An oil tank stands on the vehicle's nose and must come off for cleaning. Design what it is screwed to; we make one a year.

Datum is the middle of the tank's underside, x forward. The tank is 150 mm long, 330 wide and 290 high, and weighs about 25 kg full. Its 3 mm base sticks out at front and back, with clearance holes for M6 x 10 screws at x = -86, 92 mm to each side, and at x = 85, 140 mm to each side.

Two frame rails run fore and aft below, 30 mm wide, centred 55 mm to each side. Their tops are 6 mm under the tank. A scanner shelf lies on the same rails ahead of the tank: it starts at x = 79 and is 106 mm wide to each side. Behind, a 40 mm square frame brace rises past each back corner of the tank; just under the tank its front face is at x = -97, from 121 to 169 mm to each side. There is no reaching underneath to hold nuts. Allow for 5 g jolts.

The tank is far wider than the rails, so it needs a plate that stays on the frame. I weld 6 mm S235 across both rails, which fills the given gap, and tap it M6. The screws go in from above and need no nuts; the thread is one diameter long.

A 5 g side jolt of 1.2 kN, acting 145 mm up, tips the tank with about 178 N m. The front screws are 280 mm apart and would pull with 640 N if they took it all. That is 70 mm outside the rail's edge: 45 N m. The plate is about 170 mm long there, but the screw pulls at its front end; spread at 45 degrees, the load bends only some 62 mm of it, to 120 MPa, about half of S235's yield strength.

The outline is laser-cut, 192 by 330 mm over all. Between the front screws the edge steps back to x = 77, 2 mm short of the scanner shelf. Two ears pass the shelf's sides, 12 mm clear, to reach the screws at 140 mm. The back corners are cut off at a slant, to pass the braces.

CAD program (build123d, mm):

```python
"""Header deck. z = 0 is its underside, on the rails; the tank's underside, the brief's datum, is at z = 6."""

import math
from collections import namedtuple
from build123d import *

X = Vector(1, 0, 0)
CUT = Mode.SUBTRACT
Tank = namedtuple("Tank", "at size facing ports")  # middle of the underside; depth, width, height; the way of its front; ports in the back wall
HEADER = Tank(Vector(733, 0, 601), (150, 330, 290), X, [(125, 135), (125, 51)])
DECK_T = 6
HEADER_SCREWS = [(x, y) for x, w in ((-86, 92), (85, 140)) for y in (-w, w)]


def polar(r, degrees):
    return Vector(r, 0, 0).rotate(Axis.Z, degrees)


def outline(corners):
    """The face inside a line drawn anticlockwise round points (x, y) and circles (x, y, r); r is negative in a hollow."""
    circles = [(Vector(c[0], c[1]), c[2] if len(c) > 2 else 0) for c in corners]
    pairs = list(zip(circles, circles[1:] + circles[:1]))
    normals = [math.degrees(math.atan2((b - a).Y, (b - a).X) - math.acos((ra - rb) / (b - a).length)) for (a, ra), (b, rb) in pairs]
    edges = []
    for ((a, ra), (b, rb)), before, after in zip(pairs, normals[-1:] + normals, normals):
        if ra:
            sweep = (after - before) % 360 - (360 if ra < 0 else 0)
            edges.append(Edge.make_three_point_arc(a + polar(ra, before), a + polar(ra, before + sweep / 2), a + polar(ra, after)))
        edges.append(Edge.make_line(a + polar(ra, after), b + polar(rb, after)))
    return Face(Wire(edges))


def holes(d, places):
    return [(d, tuple(p)[:2]) for p in places]


def plate(t, corners, *hole_sets):
    """A flat plate on z = 0 with round holes."""
    with BuildPart() as flat:
        with BuildSketch():
            add(outline(corners))
            for d, at in (hole for hole_set in hole_sets for hole in hole_set):
                with Locations(at):
                    Circle(d / 2, mode=CUT)
        extrude(amount=t)
    return flat.part


t = DECK_T
hole = 6

d, w, _ = HEADER.size
ear = lambda s: [(d / 2 + 20, s * w / 2), (d / 2 + 20, s * 118), (d / 2 + 2, s * 118)]

result = plate(t, [*ear(-1), *ear(1)[::-1], (-d / 2, w / 2), (-d / 2 - 22, 116), (-d / 2 - 22, -116), (-d / 2, -w / 2)], holes(hole, HEADER_SCREWS))
```
